A robotic thumb needs an arm from its upright drive shaft to its shank. Let z be the shaft's axis and x the arm's direction. The shaft is 8.46 mm across from z -1.1 to -7.6, then a 3.6 mm waist with a strain gauge, then 4.97 mm from z -13.7 to -16.7, where a 1.5 mm cross pin along x, at z -15.35, drives the arm. The gauge needs room, and its lead a way out sideways.

The drive's housing fills a 10 mm radius from z -3 to 22.8, and its screw heads stand out below to z -3.1. Below, a bearing ball ends at z -17 and must not be pressed endwise; its mount starts at z -17.3. The shank's tang, 5 mm thick, is clamped by an M4 screw along y at x 19.3, z 30. It is set by hand, and must stop 15° either way, where its corners reach 4.93 mm below the screw's axis. A pinch puts 10 N on the thumb, 63 mm out and 80 mm up. Ten a year.

The arm has to start under the housing and climb past it, so it is a hub with an upright arm, milled from one piece of 7075. The hub is 18 mm across and runs from z -17 to -3.5, which leaves 0.5 mm under the housing and 0.4 mm under its screw heads. A shallow recess, 7 mm across, keeps it 0.3 mm off the ball.

The hub fits the shaft above and below the waist, but only the lower end is pinned. Side loads therefore largely bypass the waist, while the torque passes through it to the gauge. A 9 × 6.5 mm window through the hub gives the gauge room and lets its lead out. A groove under the arm lets a punch drive the pin out.

The arm is 12 mm wide and clears the housing by 0.4 mm. At its inside corner 6.8 mm of depth remains, and the pinch, at most 10 N × 97 mm, gives 970/92 = 11 MPa there. The clamp slot is 5.04 mm wide. Its floor, 4.93 mm below the screw, makes the stops at 15°. One cheek is tapped M4; the other sinks the head by 2 mm.

The model, in CadQuery:

```python
"""Thumb bracket."""

import math
from math import atan2, degrees, radians
import cadquery as cq


def sin(a):
    return math.sin(radians(a))


def cos(a):
    return math.cos(radians(a))


def tan(a):
    return math.tan(radians(a))


CLEAR = {1.6: 1.8, 2: 2.2, 2.5: 2.7, 3: 3.2, 4: 4.2, 5: 5.2}
COUNTERBORE = {1.6: 3.3, 2: 4.2, 3: 6.2, 4: 7.3}
LEAD_IN = 0.3
HUB_R, HUB_TOP, HUB_FOOT, HUB_WINDOW, WINDOW_R = 9, -3.5, -17, (-3.5, 5.5, -13.7, -7.2), 1.6
BAR_HUB = 8.5
BAR_SEAT = 5
SPRING_PIN = 1.5
ARM_HALF, ARM_INSIDE, ARM_R, TANG_HALF = 6, 10.4, 6.6, 2.5
SETTING = (19.3, 30)
SETTING_RANGE = 15
HEEL, HEEL_R = (4, 3), 1  # corners of the tang, which end its travel
SLOT_FLOOR = SETTING[1] - HEEL[1] * cos(SETTING_RANGE) - HEEL[0] * sin(SETTING_RANGE) - HEEL_R


def way(p, q):
    return degrees(atan2(q[1] - p[1], q[0] - p[0]))


def step(p, heading, length):
    return p[0] + length * cos(heading), p[1] + length * sin(heading)


def rounded(points):
    """A polygon in x and z whose corners (u, v, radius) are rounded; the first corner is sharp."""
    profile = cq.Workplane("XZ").moveTo(*points[0])
    for previous, p, following in zip(points, points[1:], points[2:] + points[:1]):
        if len(p) == 2:
            profile = profile.lineTo(*p)
            continue
        before, after, r = way(previous, p), way(p, following), p[2]
        turn = (after - before + 180) % 360 - 180
        left = math.copysign(1, turn)
        start = step(p, before, -r * tan(abs(turn) / 2))
        centre = step(start, before + 90, left * r)
        middle, end = [step(centre, before + f * turn - 90, left * r) for f in (0.5, 1)]
        profile = profile.lineTo(*start).threePointArc(middle, end)
    return profile.close()


BAR_CROSS_Z = (HUB_FOOT + HUB_WINDOW[2]) / 2
SETTING_SEAT, BRACKET_EYE, RELIEF_R = 2, (14.6, 4.3), 1.3
PUNCH_WAY = (5.3, 2.5, 2.7)  # under the arm, to drive the spring pin out again: from, width, depth
BALL_ROOM_D, BALL_FLOAT = 7, 0.3  # the hub stands clear of the ball, so that only the drive holds the thumb endwise

top = SETTING[1] + ARM_R
bracket = rounded([(-HUB_R - 1, HUB_FOOT), (15.3, HUB_FOOT, 13), (19.6, 4, 80), (27.7, top, ARM_R), (12.8, top, 2), (ARM_INSIDE, 26, 10), (ARM_INSIDE, HUB_TOP), (-HUB_R - 1, HUB_TOP)]).extrude(HUB_R + 1, both=True)

plan = (
    cq.Workplane("XY", origin=(0, 0, HUB_FOOT))
    .circle(HUB_R)
    .extrude(top - HUB_FOOT)
    .union(
        cq.Workplane("XY", origin=(0, 0, HUB_FOOT))
        .box(30, 2 * ARM_HALF, top - HUB_FOOT, centered=(False, True, False))
    )
    .edges("|Z").edges("<X")
    .fillet(3.3)
)
bracket = bracket.intersect(plan)

# relief for the housing's lower edge
bracket = bracket.cut(
    cq.Workplane("XZ")
    .center(ARM_INSIDE - 0.5, HUB_TOP + 0.5)
    .circle(RELIEF_R)
    .extrude(HUB_R + 1, both=True)
)
window = (
    cq.Workplane("XZ")
    .center((HUB_WINDOW[0] + HUB_WINDOW[1]) / 2, (HUB_WINDOW[2] + HUB_WINDOW[3]) / 2)
    .rect(HUB_WINDOW[1] - HUB_WINDOW[0], HUB_WINDOW[3] - HUB_WINDOW[2])
    .extrude(HUB_R + 1, both=True)
    .edges("|Y")
    .fillet(WINDOW_R)
)
eye = cq.Workplane("XZ").center(*BRACKET_EYE).circle(1).extrude(HUB_R + 1, both=True)
bracket = bracket.cut(window).cut(eye)

slot = cq.Workplane("XY", origin=(0, 0, SLOT_FLOOR)).rect(60, 2 * TANG_HALF + 0.04).extrude(20)
bracket = bracket.cut(slot)

seat = cq.Workplane("XY", origin=(0, 0, HUB_FOOT)).circle(BAR_SEAT / 2).extrude(5)
bore = (
    cq.Workplane("XZ")
    .polyline([
        (0, HUB_WINDOW[3] - 1),
        (BAR_HUB / 2, HUB_WINDOW[3] - 1),
        (BAR_HUB / 2, HUB_TOP - LEAD_IN),
        (BAR_HUB / 2 + LEAD_IN, HUB_TOP),
        (0, HUB_TOP),
    ])
    .close()
    .revolve(360, (0, 0), (0, 1))
)
ball_room = cq.Workplane("XY", origin=(0, 0, HUB_FOOT)).circle(BALL_ROOM_D / 2).extrude(BALL_FLOAT)
bracket = bracket.cut(seat).cut(bore).cut(ball_room)

for y, d, depth in ((ARM_HALF, 4, ARM_HALF), (0, CLEAR[4], ARM_HALF), (SETTING_SEAT - ARM_HALF, COUNTERBORE[4], SETTING_SEAT)):
    bracket = bracket.cut(
        cq.Workplane("XZ", origin=(SETTING[0], y, SETTING[1])).circle(d / 2).extrude(depth)
    )

spring_pin = cq.Workplane("YZ", origin=(-HUB_R, 0, BAR_CROSS_Z)).circle(SPRING_PIN / 2).extrude(2 * HUB_R)
punch_way = (
    cq.Workplane("XY", origin=(PUNCH_WAY[0] + HUB_R, 0, HUB_FOOT))
    .slot2D(2 * HUB_R, PUNCH_WAY[1])
    .extrude(PUNCH_WAY[2])
)
bracket = bracket.cut(spring_pin).cut(punch_way)

result = bracket
```
